A motorised card reader sits behind the front panel of a parking kiosk and has to be carried from that panel.

Take the centre of the card slot, on the panel's back face, as datum: x sideways, y into the cabinet, z up.

- The reader's body is 70 mm wide, 44 mm high (z = ±22) and runs from y = 3 to 170. With its mouth it weighs 6 N.
- Its underside has four M4 threads at x = ±25, y = 50 and 150.
- The panel has two M4 studs at x = ±52, z = 0.
- Cards leave at the rear, which must stay open.
- A cable bundle passes at x = 44 and beyond, from y = 41 to 62.
- A scanner above begins at z = 32.
- A screen's case, on the side away from the cables, begins at x = −87.5.
- The reader is exchanged from behind, with its support.
- Inside the cabinet, out of the rain, 0 to 50 °C; 150 needed yearly.

The reader hangs 170 mm back from two studs at one height, so the support must resist tipping with its faces. The reader weighs 6 N and the cradle, 41 cm³ of steel, 3 N. Their common centre of mass is about 85 mm back, which makes 9 × 0.085 = 0.8 N·m. Two ears, each 32 mm high, take that moment: their lower edges bear on the panel 16 mm below the studs, which pull with 0.8 / 0.016 = 50 N, or 25 N each. That is little for M4.

The rest is a channel of 1.5 mm galvanised steel, laser-cut and bent, with no further coat, as no rain reaches it. It is 80 mm wide outside and 77 inside, which leaves 3.5 mm on each side of the reader and 4 mm to the cables. Its floor lies at z = −22, directly under the body, with four 5 mm holes for the reader's screws.

The walls rise to z = 16, level with the tops of the ears, and stay clear of the scanner. Both ends of the channel are open, so cards run straight through. With two nuts off, reader and cradle come away together. Straight back, one ear would catch the cables, as it reaches x = 60. So they are first drawn 25 mm back, which frees the mouth and the studs, and then moved 20 mm toward the screen, which leaves 4 mm to the cables and 7.5 mm to the screen.

CAD program (FreeCAD, mm):

```python
"""Reader bracket. A cradle whose ears lie level with the card slot. Origin on the back of the front panel, at the slot."""

import math

import FreeCAD as App
import Part
from FreeCAD import Vector

T = 1.5
BEND = 2 * T  # from an outer face to the start of its bend
CLEAR = 5
RIM = 20  # width of a welded or bolted flange


def grid(across, along=0, at=(0, 0)):
    """The corners of a hole pattern; two holes if one pitch is 0."""
    return sorted({(at[0] + a * across / 2, at[1] + b * along / 2) for a in (-1, 1) for b in (-1, 1)})


READER_STUDS, READER_DROP, READER_L, READER_HOLES = grid(104), 22, 170, grid(50, 100, (0, 100))
CRADLE_W, CRADLE_EAR = 80, 32


def round_bottom(box, radius):
    """A box with its two bottom edges along y rounded."""
    bottom = box.BoundBox.ZMin + 0.01
    edges = [
        e
        for e in box.Edges
        if e.CenterOfMass.z < bottom and abs(e.tangentAt(e.FirstParameter).y) > 0.9
    ]
    return box.makeFillet(radius, edges)


def channel(width, length, height, t=T):
    """A bent channel along y, open at the top, with its underside on the XY plane."""
    outside = Part.makeBox(width, length, height, Vector(-width / 2, 0, 0))
    inside = Part.makeBox(width - 2 * t, length, height - t, Vector(-width / 2 + t, 0, t))
    return round_bottom(outside, 2 * t).cut(round_bottom(inside, t))


def holes(plane, d, at, depth=BEND):
    """Round holes through the wall that lies on a plane."""
    pins = Part.makeCompound([Part.makeCylinder(d / 2, 2 * depth, Vector(x, y, -depth)) for x, y in at])
    pins.Placement = plane
    return pins


side = CRADLE_W / 2
cradle = channel(CRADLE_W, READER_L - BEND, READER_DROP + T + CRADLE_EAR / 2).translated(
    Vector(0, BEND, -READER_DROP - T)
)

z = -CRADLE_EAR / 2
centre = Vector(side - T + BEND, BEND, z)  # of the ear's bend
diagonal = Vector(-math.sqrt(0.5), -math.sqrt(0.5), 0)
p1 = Vector(side - T, RIM, z)
p2 = Vector(side - T, BEND, z)
p3 = Vector(side - T + BEND, 0, z)
p4 = Vector(side + RIM, 0, z)
p5 = Vector(side + RIM, T, z)
p6 = Vector(side + T, T, z)
p7 = Vector(side, BEND, z)
p8 = Vector(side, RIM, z)
profile = Part.Wire(
    [
        Part.LineSegment(p1, p2).toShape(),
        Part.Arc(p2, centre + diagonal * BEND, p3).toShape(),
        Part.LineSegment(p3, p4).toShape(),
        Part.LineSegment(p4, p5).toShape(),
        Part.LineSegment(p5, p6).toShape(),
        Part.Arc(p6, centre + diagonal * (BEND - T), p7).toShape(),
        Part.LineSegment(p7, p8).toShape(),
        Part.LineSegment(p8, p1).toShape(),
    ]
)
ear = Part.Face(profile).extrude(Vector(0, 0, CRADLE_EAR))

front = App.Placement(Vector(0, 0, 0), App.Rotation(Vector(1, 0, 0), 90))
floor = App.Placement(Vector(0, 0, -READER_DROP), App.Rotation())
bracket = (
    cradle.fuse(ear)
    .fuse(ear.mirror(Vector(0, 0, 0), Vector(1, 0, 0)))
    .cut(holes(front, CLEAR, READER_STUDS))
    .cut(holes(floor, CLEAR, READER_HOLES))
    .removeSplitter()
)

result = bracket
Part.show(result)
```
